A toy robot's gearbox and wiring lie open at the front of its torso. This part covers them and forms a yellow, muscular breastplate.

Datum: shoulder axis, torso lying flat; a = ahead of it, h = above it, y = to each side; mm.
- The torso's rim, 80 wide, runs through (a 24, h 14), (54, -2), (97, -5), (132, -11) and (147, -12) at y 0. Toward the sides draft lowers it by 0.7, and a 1.2 chamfer ends it.
- Screw posts for 2.6 mm screws: (a 54, y ±30, h -3) and (a 129, y 0, h -2.5).
- The gearbox is 28 wide and reaches h 21.5 between a 42 and 75.
- Shoulder rings stand outside y ±35, reaching a 31 and h 34.
- The head's front edge, at h 31, lies at a 21 in the middle and a 14 at y ±34. It swings up and away.
- Arms pass outside y ±50.
- A flat sloping field of at least 60 x 30 is wanted in front for a dark panel with two 3 mm pegs, 42 apart.
- 50,000 a year, indoors.

A deep, sculpted shell in its own colour calls for injection moulding, and ABS gives a good surface without paint. The wall is about 1.8 mm thick, because the inside follows the outside. Four places need care for this. Hollows that reached only from a 82 to 125 under the vaults would leave 5 to 6 mm of plastic near a 80, y ±25, where the vaults meet the steps, and 4 mm in the vaults' front tips, near a 127. The raised collar would be 4 mm thick too if the inside didn't rise with it. The plastic would sink there and mar the bare surface, so the hollows run the vaults' whole length, and another lies under the collar. Up to about 3 mm remains in the small corners between vaults and steps. The steep face on each side of the spine, between a 44 and 49, would be only 1 mm thick with its inside straight below it, so its inside lies 1 mm further back.

The rim lies 0.1 mm above the line of the torso's stepped edge at y 0. Under the side walls the gap is 0.8 mm, as the torso's draft lowers its edge, and the chamfer opens it to nearly 2 mm outside. It shows as a dark seam; the cover rests on its screw posts. A raised spine, 34 mm wide, gives room over the gearbox. It slopes down to the front as a flat field with two 3.1 mm holes for the dark panel.

Three screws hold the cover. The posts lie far below its surface, so tubes lead down to them. Each ends in a 1.8 mm floor for the screw's head, and short screws do.

At the back a curved collar follows the head's edge with a gap of about 1 mm. The sides are cut away round the shoulder rings with 0.5 mm to spare.

Vaults, steps, four slots and four slashes on each side shape the breast. All of them can be drawn upward, so the mould needs no slides.

The model, in CadQuery:

```python
"""Chest cover. x runs ahead, y to the left and z up. The shoulder axis lies at x -204, z 88, so a = x + 204 and h = z - 88."""

import math
import cadquery as cq

WALL, DRAFT, PIN_DRAFT = 1.8, 1.0, 0.6
CLEAR = 2.9
WELL = 5.6
WELL_FLOOR = 1.8
GLUE_GAP = 0.1
LEFT, RIGHT = 1, -1
SIDES = (RIGHT, LEFT)
SHOULDER = (-204, 88)


def outline(*corners):
    """A sketch through corners (u, v) or (u, v, radius). Like every sketch here, it can be drawn inset."""
    def sketch(inset=0.0):
        points = [cq.Vector(c[0], c[1]) for c in corners]
        sense = math.copysign(1, sum(a.cross(b).z for a, b in zip(points, points[1:] + points[:1])))
        stops = []
        for k, corner in enumerate(corners):
            a, b = (points[k] - points[k - 1]).normalized(), (points[(k + 1) % len(points)] - points[k]).normalized()
            at = points[k] + cq.Vector(-a.y - b.y, a.x + b.x) * (sense * inset / (1 + a.dot(b)))
            if len(corner) == 2:
                stops.append([at])
                continue
            radius = max(corner[2] - inset * math.copysign(1, sense * a.cross(b).z), 0.3)
            half = a.getAngle(b) / 2
            stops.append([at - a * (radius * math.tan(half)), at + (b - a).normalized() * (radius * (1 / math.cos(half) - 1)), at + b * (radius * math.tan(half))])
        return joined(stops)
    return sketch


def joined(stops):
    edges = []
    for stop, following in zip(stops, stops[1:] + stops[:1]):
        if len(stop) == 3:
            edges.append(cq.Edge.makeThreePointArc(*stop))
        edges.append(cq.Edge.makeLine(stop[-1], following[0]))
    return cq.Wire.assembleEdges(edges)


def disc(at, d):
    return lambda inset=0.0: cq.Wire.makeCircle(d / 2 - inset, cq.Vector(at[0], at[1], 0), cq.Vector(0, 0, 1))


def box(u0, u1, v0, v1, *radius):
    return outline((u0, v0, *radius), (u1, v0, *radius), (u1, v1, *radius), (u0, v1, *radius))


def symmetric(*half):
    """A plan (x, y) from its left half."""
    return outline(*half, *[(c[0], -c[1], *c[2:]) for c in reversed(half) if c[1]])


def pad(sketches, start, end, draft=DRAFT, inset=0.0):
    """Extrudes sketches along z. They shrink toward the end by the draft."""
    slope = math.tan(math.radians(draft))
    levels = [(start, inset), (end, inset + slope * abs(end - start))]
    sketches = sketches if isinstance(sketches, list) else [sketches]
    return cq.Workplane().newObject(
        [cq.Solid.makeLoft([sketch(by).moved(cq.Location(cq.Vector(0, 0, level))) for level, by in levels], True) for sketch in sketches]
    )


def slab(sketch, start, end, inset=0.0):
    """Extrudes a sketch (x, z) along y without draft: across the pull of the mould, or no deeper than a wall."""
    wire = sketch(inset).moved(cq.Location(cq.Plane.named("XZ", (0, start, 0))))
    return cq.Workplane(obj=cq.Solid.extrudeLinear(wire, [], cq.Vector(0, end - start, 0)))


def boss(places, d, root, tip, draft=PIN_DRAFT):
    """Round bosses, d at the tip and drafted toward the root; cut, they are cored wells, d at the floor."""
    grown = d + 2 * abs(tip - root) * math.tan(math.radians(draft))
    return pad([disc(at, grown) for at in places], root, tip, draft)


def bores(places, d, start, end):
    """Straight holes, which are short or lie in the parting."""
    return cq.Workplane("XY", origin=(0, 0, start)).pushPoints(places).circle(d / 2).extrude(end - start)


def ridge(corners, base, inset=0.0):
    """A drafted block from base up to the plane of its corners (x, y, z)."""
    a, b, c = [cq.Vector(*corner) for corner in corners[:3]]
    normal, top = (b - a).cross(c - a), max(corner[2] for corner in corners) + 2
    block = pad(outline(*[corner[:2] for corner in corners]), base, top, inset=inset - (top - base) * math.tan(math.radians(DRAFT)))
    roof = cq.Plane(origin=a - cq.Vector(0, 0, 1.1 * inset), normal=normal * normal.z)
    return block.cut(cq.Workplane(roof).rect(100, 100).extrude(50))


def vault(rows, base):
    """A loft along x through full, round-topped sections (x, y, half width, top). Its flanks and ends lean in."""
    sections = []
    for k, (x, y, half, top) in enumerate(rows):
        crown = base + (top - base) * 4 / 3
        lean = math.copysign(0.03, rows[-1][0] - rows[0][0]) * (crown - base) * ((k == 0) - (k == len(rows) - 1))
        feet = [cq.Vector(x, y - half, base), cq.Vector(x, y + half, base)]
        arch = cq.Edge.makeBezier([feet[0], cq.Vector(x + lean, y - 0.88 * half, crown), cq.Vector(x + lean, y + 0.88 * half, crown), feet[1]])
        sections.append(cq.Wire.assembleEdges([arch, cq.Edge.makeLine(feet[1], feet[0])]))
    return cq.Workplane(obj=cq.Solid.makeLoft(sections))


PEG_D = 3
RING_Y = (35, 49)
TORSO_TOP = [(-57, 76), (-72, 77), (-107, 83), (-150, 86), (-180, 102)]
RING = [(SHOULDER[0] + a, SHOULDER[1] + h, r) for a, h, r in [(-33.5, -27.3, 2), (-33.5, 15, 3), (-17, 33, 8), (6, 34, 14), (22, 24, 14), (31, 6, 14), (30, -12, 14), (14, -27.3, 10)]]
CHEST_SCREW, TONGUE_SCREW, CHEST_SEAT, TONGUE_SEAT = (-150, 30), (-75, 0), 85, 85.5
CHEST_BASE = 70
CHEST_ROWS = [  # x, half width at the base, shoulder (y, z), top edge (y, z), height in the middle
    (-194, 41.5, (39, 112), (33, 121), 128), (-172, 41.5, (38.5, 110), (33, 124), 128.5), (-160, 41.5, (38.5, 108), (33, 121.5), 125),
    (-155, 41.5, (38.5, 105), (27, 114.5), 118), (-134, 41.5, (38, 101), (25, 109), 112), (-107, 41, (37, 89), (22, 98), 100.5), (-96, 34, (31.5, 85), (19, 92), 94)]
SPINE_TOP = [(-184, 130.5), (-160, 127.5), (-155, 123), (-95, 105), (-74, 93), (-68, 84)]
FANG_ROWS = [(-137, 21, 4.5, 110), (-122, 23.5, 7.5, 108), (-102, 26, 8, 99), (-86, 27.5, 6.5, 89.5), (-77, 28.3, 4.2, 83), (-73, 28.5, 2, 79)]  # x, y, half width, top
CHEEK_STEPS = [[(-140, 25, 111), (-135, 39.6, 104), (-119, 39.6, 101), (-123, 25, 108)], [(-127, 22, 104.8), (-125, 39.2, 97), (-106.5, 39.2, 93.5), (-111, 22, 101.5)]]
STRIP_PEGS = [(-145, 0), (-103, 0)]
BROW = [(24, 0, 70), (14, 34, 2)]  # the head's front edge from the shoulder axis; the collar follows it


def chest_loft(rows, inset):
    sections = []
    for x, base, shoulder, edge, crown in rows:
        section = outline((base, CHEST_BASE - 2 * inset), shoulder, edge, (0, crown), (-edge[0], edge[1]), (-shoulder[0], shoulder[1]), (-base, CHEST_BASE - 2 * inset))
        sections.append(section(inset).moved(cq.Location(cq.Plane.named("YZ", (x, 0, 0)))))
    return cq.Workplane(obj=cq.Solid.makeLoft(sections, True))


def chest_body(inset):
    chest_rows = [(x - 0.55 * inset * (k in (2, 3)), *rest) for k, (x, *rest) in enumerate(CHEST_ROWS)]  # the steep face's inside lies further back, to keep its wall
    body = chest_loft(chest_rows, inset).intersect(pad(box(-200, CHEST_ROWS[-1][0], -50, 50), 60, 135, inset=inset))
    spine = pad(box(-190, -67.5, -17.2, 17.2, 3), CHEST_BASE - inset, 135, inset=inset).intersect(
        slab(outline((-195, 60), (-195, 131), *SPINE_TOP[1:], (-66, 60)), -20, 20, inset=inset)
    )
    body = body.union(spine)
    for side in SIDES:
        rows = [(x - 0.3 * inset * max(k - 3, 0), *rest) for k, (x, *rest) in enumerate(FANG_ROWS)]  # a hollow's front tip stays behind its vault's
        body = body.union(vault([(x, side * y, max(half - inset, 0.5), top - 1.2 * inset) for x, y, half, top in rows], CHEST_BASE - 1 - inset))
        for corners in CHEEK_STEPS:
            body = body.union(ridge([(x, side * y, z) for x, y, z in corners], CHEST_BASE - 0.5 - inset, inset))
    return body


screws = [(CHEST_SCREW[0], side * CHEST_SCREW[1]) for side in SIDES]
room = (
    chest_body(WALL)
    .cut(boss(screws, WELL + 2.8, 120, CHEST_SEAT))
    .cut(boss([TONGUE_SCREW], WELL + 2.8, 100, TONGUE_SEAT))
)
front, side_edge = [(SHOULDER[0] + x + 1.3, *rest) for x, *rest in BROW]
collar = symmetric(front, side_edge[:2], (-197, 36), (-215, 36))


def rim(inset):
    """The raised collar or, inset, the hollow under it."""
    plan = symmetric((front[0] + 4.4, *front[1:]), (side_edge[0] + 5, 32), (-200, 32))
    return chest_loft(CHEST_ROWS[:2], inset - 2.2).intersect(pad(plan, 116, 135, 3, inset=inset))


chest = chest_body(0).union(rim(0))
for side in SIDES:  # four slashes beside each screw
    for x in (-150.5, -147, -143.5, -140):
        plan = ((x, 18.2), (x + 1.3, 18.2), (x - 1.7, 24), (x - 3, 24))
        chest = chest.union(ridge([(u, side * v, 116.2 - 0.28 * (u + 155) - 0.125 * (v - 17)) for u, v in plan], 108))

chest = (
    chest.cut(room.add(rim(WALL)))
    .cut(slab(outline((-50, 50), (-50, TORSO_TOP[0][1]), *[(x, z + 0.1) for x, z in TORSO_TOP], (-200, 102.1), (-200, 50)), -45, 45))
    .union(boss(screws, WELL + 2.6, 90, CHEST_SEAT))
    .cut(pad(collar, 140, 98, 0.5, inset=-0.4))
    .cut(boss([(-166, side * 12.5) for side in SIDES], 1.4, 129, 127.6))
)
for side in SIDES:
    chest = chest.cut(slab(outline(*RING), side * (RING_Y[0] - 1.5), side * 50, inset=-0.5))
    chest = chest.cut(pad([box(x, x + 1.6, side * 18.5, side * 31.5) for x in (-171.5, -168.7, -165.9, -163.1)], 129, 117, PIN_DRAFT))

result = (
    chest.cut(boss(screws, WELL, 120, CHEST_SEAT + WELL_FLOOR))
    .cut(boss([TONGUE_SCREW], WELL, 100, TONGUE_SEAT + WELL_FLOOR))
    .cut(bores(screws + [TONGUE_SCREW], CLEAR, 80, 90))
    .cut(bores(STRIP_PEGS, PEG_D + GLUE_GAP, 100, 130))
)
```
